Each of a drone's six arms ends in a carbon tube of 40 mm outside diameter. A mount on it carries the rotor motor, and on four arms a spray head below. All six should be alike: 1,800 a year.

x runs outward from the motor's axis, z up from the tube's axis.
- Motor: flat base at z = 24, M4 threads at x = ±22, y = ±29. Thrust up to 212 N upward, torque 13 N m.
- Motor controller: ends at x = −68.5; two M3 screws at (−62, ±20), z = 24.
- Tube: ends at x = 41, with 4 mm cross holes for locating screws at x = −55.
- Lamp: a 40 mm spigot, 13 mm long, enters at x = 55; M3 screw from the side at x = 48.
- Spray head, under 0.5 kg: two M4 screws from below at (20, 5) and (−20, −5), seat at z = −42.
- Spray, sun, vibration.

Seen along the tube, everything can share one section: a ring for the tube, a flat for the motor, a keel for the spray head. So I extrude it. 1,800 pieces of 123 mm are 221 m a year, enough for a die. Milled from solid, each would start as a 1.5 kg block.

The ring is 46 mm outside and bored 40.1. The keel, 18 mm wide, has a 2 mm slit, and two M4 screws across it close the ring on the tube. Locating screws at x = −55 fix its place.

The flange is 3.5 mm thick on a 34 mm block. Each motor screw pulls 53 N about 12 mm outside that block, roughly 10 MPa. It is 70 mm wide only over the 64 mm at the motor and is milled to 48 mm elsewhere. The keel's ends are trimmed too. Anodised, bore included, since bare aluminium corrodes against carbon wetted by spray; only the threads are masked.

CAD program (CadQuery, mm):

```python
"""Motor mount."""

import cadquery as cq

TUBE_SEAT = 40.1
MOUNT_X, MOUNT_R, MOUNT_TOP, FLANGE_T = (-68, 55), 23, 24, 3.5
FLANGE_W, FLANGE_NECK_W, FLANGE_L, FLANGE_R = 70, 48, 64, 6
KEEL_W, KEEL_Z, KEEL_TOP_L, KEEL_L, KEEL_R, SLIT = 18, -42, 76, 62, 6, 2
MOTOR_SCREWS = [(x, y) for x in (-22, 22) for y in (-29, 29)]
PINCH_X = 25
PINCH_Z = -30
MOUNT_DOG = -55
LAMP_SCREW_X = 48
STALK_SCREWS = [(20, 5), (-20, -5)]
ESC_SCREWS = [(-62, -20), (-62, 20)]


def drill(d, depth, tip):
    """A blind hole going up from the origin; tip is the size of the drill that leaves its point in it."""
    return (
        cq.Workplane("XZ")
        .polyline([
            (0, 0),
            (d / 2, 0),
            (d / 2, depth),
            (tip / 2, depth),
            (tip / 2, depth + 3),
            (0, depth + 3 + 0.18 * tip),
        ])
        .close()
        .revolve(360, (0, 0), (0, 1))
    )


def flange_cut(sx, sy):
    """One corner of the flange that is milled away."""
    x, y = sx * FLANGE_L / 2, sy * FLANGE_NECK_W / 2
    return (
        cq.Workplane("XY", origin=(0, 0, MOUNT_TOP - FLANGE_T))
        .polyline([(x, sy * 50), (x, y), (sx * 90, y), (sx * 90, sy * 50)])
        .close()
        .extrude(FLANGE_T)
        .edges(cq.selectors.NearestToPointSelector((x, y, MOUNT_TOP - FLANGE_T / 2)))
        .fillet(FLANGE_R)
    )


def keel_cut(side):
    """What is milled off one end of the keel."""
    top_x = side * KEEL_TOP_L / 2
    return (
        cq.Workplane("XZ", origin=(0, KEEL_W, 0))
        .polyline([(side * KEEL_L / 2, KEEL_Z), (top_x, -MOUNT_R), (side * 90, -MOUNT_R), (side * 90, KEEL_Z)])
        .close()
        .extrude(2 * KEEL_W)
        .edges(cq.selectors.NearestToPointSelector((top_x, 0, -MOUNT_R)))
        .fillet(KEEL_R)
    )


# The extrusion: y across, z up.
length = MOUNT_X[1] - MOUNT_X[0]
mount = (
    cq.Workplane("YZ", origin=(MOUNT_X[0], 0, 0))
    .circle(MOUNT_R)
    .extrude(length)
    .moveTo(0, MOUNT_TOP - FLANGE_T / 2)
    .rect(FLANGE_W, FLANGE_T)
    .extrude(length)
    .moveTo(0, MOUNT_TOP - 12 / 2)
    .rect(34, 12)
    .extrude(length)
    .moveTo(0, KEEL_Z / 2)
    .rect(KEEL_W, -KEEL_Z)
    .extrude(length)
    .moveTo(0, 0)
    .circle(TUBE_SEAT / 2)
    .cutBlind(length)
)

mount = mount.cut(
    cq.Workplane("XY", origin=(0, 0, KEEL_Z))
    .box(-3 * MOUNT_X[0], SLIT, -KEEL_Z, centered=(True, True, False))
)
for side in (1, -1):
    mount = mount.cut(keel_cut(side))
    for across in (1, -1):
        mount = mount.cut(flange_cut(side, across))

pinch_screws = [(PINCH_X, PINCH_Z), (-PINCH_X, PINCH_Z)]
mount = (
    mount.copyWorkplane(cq.Workplane("XZ"))
    .pushPoints(pinch_screws)
    .circle(4.5 / 2)
    .cutBlind(KEEL_W)
    .pushPoints(pinch_screws)
    .circle(4 / 2)
    .cutBlind(-KEEL_W)
)
mount = (
    mount.copyWorkplane(cq.Workplane("XY", origin=(0, 0, MOUNT_TOP)))
    .pushPoints(MOTOR_SCREWS)
    .circle(4.5 / 2)
    .cutBlind(-FLANGE_T)
    .pushPoints(ESC_SCREWS)
    .circle(3 / 2)
    .cutBlind(-FLANGE_T)
)
for x, y in STALK_SCREWS:
    mount = mount.cut(drill(4, 10, tip=3.3).translate((x, y, KEEL_Z)))
mount = (
    mount.copyWorkplane(cq.Workplane("XZ"))
    .pushPoints([(MOUNT_DOG, 0)])
    .circle(4 / 2)
    .cutThruAll()
    .copyWorkplane(cq.Workplane("XZ"))
    .pushPoints([(LAMP_SCREW_X, 0)])
    .circle(3 / 2)
    .cutBlind(30)
)

result = mount
```
